In a palletizing robot's wrist, a reducer tilts a cast body that hangs from it, and this part joins the two. Taking the body's ring face as zero and outward as positive, the ring is 230 mm across, with a 200 mm bore 8 mm deep and twelve M6 threads on a 215 mm circle. The reducer's turning carrier, 136 mm in diameter, ends at +16 mm and has twelve M8 threads on a 100 mm circle. Between them stands the reducer's fixed case, which must not be touched: with its screw heads it fills 190 mm up to the ring face, then 156 mm up to +12 mm. The ring's back lies at -30 mm, and a 2 mm running gap between it and the fixed housing stays open; the reducer has its own seal. The drive peaks at 1,500 N m and the part also bears half of a 180 kg hanging load, in abrasive dust. Make 600 a year.

The part has to step over a standing case and still carry torque, so I make it a shallow dish. Ductile iron, sand-cast near to shape and turned on both sides, puts both pilots on one axis.

A 5 mm spigot centres it in the body's bore, under a rim 8 mm thick. A cone rises from the rim to a 7 mm end wall, which takes the carrier in a recess 3 mm deep. The end wall is closed and keeps dust out from that side only. Dust still gets in through the 2 mm gap behind the ring, and there the reducer's own seal must stop it.

Inside, the bore is 192 mm across at the screw heads and 160 mm round the case, 1 to 2 mm clear of both. The inner floor stays 1 mm off the case's end.

At 1,500 N m the joint must carry 1,500 / (12 x 0.05) = 2.5 kN at each M8 screw, and 1.2 kN at each M6 screw on its larger circle. The screws have clearance holes, so friction carries this. Of class 12.9 and fully tightened, they clamp with about 28 and 15 kN; at a friction of 0.12 that holds 3.4 and 1.8 kN, which is enough.

The part in CadQuery (millimetres):

```python
"""Tilt cover. z points outward along the tilt axis, and the body's ring face lies at z = 96."""

import cadquery as cq

WIDE_SLIP = 0.15
CLEAR = {6: 6.6, 8: 9}
LEAD = 0.5

WRIST_REDUCER_CARRIER = 136
WRIST_REDUCER_LENGTH = 56
WRIST_REDUCER_FLANGE = (8, 32)
WRIST_CARRIER_BOLTS = (50, 12, 15)  # radius, count, first angle
HOUSING_FAR = 64
TILT_RING = (66, 96)
TILT_COVER_RING = (107.5, 12, 15)  # radius, count, first angle
J4_OUT = HOUSING_FAR - WRIST_REDUCER_FLANGE[0] + WRIST_REDUCER_LENGTH

z0 = TILT_RING[1] - 5
rim = TILT_RING[1] + 8
z1 = J4_OUT + 7
spigot = (200 - WIDE_SLIP) / 2
carrier = WRIST_REDUCER_CARRIER / 2

# Corners (r, z), with each edge that stands out broken.
outer = [
    (spigot - LEAD, z0),
    (spigot, z0 + LEAD),
    (spigot, TILT_RING[1]),
    (115 - LEAD, TILT_RING[1]),
    (115, TILT_RING[1] + LEAD),
    (115, rim - LEAD),
    (115 - LEAD, rim),
    (100, rim),
    (82, z1),
    (0, z1),
]
inner = [
    (0, J4_OUT),
    (carrier, J4_OUT),
    (carrier, J4_OUT - 3 + LEAD),
    (carrier + LEAD, J4_OUT - 3),
    (80, J4_OUT - 3),
    (80, 98 + LEAD),
    (80 + LEAD, 98),
    (96, 98),
    (96, z0 + LEAD),
    (96 + LEAD, z0),
]

body = cq.Workplane("XZ").polyline(outer + inner).close().revolve(360, (0, 0, 0), (0, 1, 0))

rim_holes = (
    cq.Workplane("XY", origin=(0, 0, rim))
    .polarArray(TILT_COVER_RING[0], TILT_COVER_RING[2], 360, TILT_COVER_RING[1])
    .circle(CLEAR[6] / 2)
    .extrude(-10)
)
hub_holes = (
    cq.Workplane("XY", origin=(0, 0, z1))
    .polarArray(WRIST_CARRIER_BOLTS[0], WRIST_CARRIER_BOLTS[2], 360, WRIST_CARRIER_BOLTS[1])
    .circle(CLEAR[8] / 2)
    .extrude(-9)
)

result = body.cut(rim_holes).cut(hub_holes)
```
